On the left flank of the rig is a tool locker, and it needs a door: 30 a year. Use the hinge line as datum for widths and the ground for heights.

The opening in the wall runs from 60 to 655, and from 800 to 1,675 high. The hinge line stands 10 off the wall. Two hinge tubes, 20 in diameter and 50 long, will be joined to the door's edge on that line, with their lower ends at 900 and 1,500. They drop over fixed pins 45 long. Below each tube is the pin's foot, 22 in diameter and 50 long.

Two magnets hold the door shut. They stand 8.5 off the wall, at 680 across and at heights of 820 and 1,650. A bridge handle with M6 bolts 120 apart goes near the free edge at 1,250. The door should swing right back, and lift off by hand without tools.

One person has to lift this door, so it is a flat sheet of 3 mm S235, about 15 kg, laser-cut and painted. Centred on the hinge line, its inner face lies 10 − 1.5 = 8.5 off the wall, just where the magnets end.

It spans 10 to 700 across and 770 to 1,705 in height. That laps the opening by 30 above and below and by 45 or more at the sides, which sheds splash without a seal. The straight edge at 10 meets the hinge tubes' outsides for welding.

The pins' feet reach 11 from the hinge line and would foul that edge. A notch 6 deep and 112 high below each tube clears them, and is long enough for the door to rise off its 45 mm pins.

Two 6.6 mm holes at 590 take the handle, near the magnets for a good pull. The free corners are rounded to 15.

The part in OpenSCAD (millimetres):

```openscad
// Locker door.

$fn = 96;

DOOR_W = 700;
DOOR_Z = [770, 1705];
HINGE_Z = [950, 1550];
HANDLE_IN = 110;
HANDLE_Z = 1250;
HINGE_OUT = 10;
DOOR_T = 3;
CLEAR = 6.6;
HANDLE_HOLES = [-60, 60];
CORNER_R = 15;
RELIEF = [6, 112];
RELIEF_DROP = 160;
eps = 0.01;

module outline() {
    hull() {
        translate([HINGE_OUT, DOOR_Z[0]])
            square([1, DOOR_Z[1] - DOOR_Z[0]]);
        for (z = [DOOR_Z[0] + CORNER_R, DOOR_Z[1] - CORNER_R])
            translate([DOOR_W - CORNER_R, z])
                circle(r = CORNER_R);
    }
}

module reliefs() {
    for (z = HINGE_Z)
        translate([HINGE_OUT - eps, z - RELIEF_DROP])
            square([RELIEF[0] + eps, RELIEF[1]]);
}

// The holes under the door handle's foot: clear in sheet.
module holes() {
    for (v = HANDLE_HOLES)
        translate([DOOR_W - HANDLE_IN, HANDLE_Z + v])
            circle(d = CLEAR);
}

// A flat piece, half of its thickness on each side of the plane.
rotate([90, 0, 90])
    linear_extrude(height = DOOR_T, center = true)
        difference() {
            outline();
            reliefs();
            holes();
        }
```
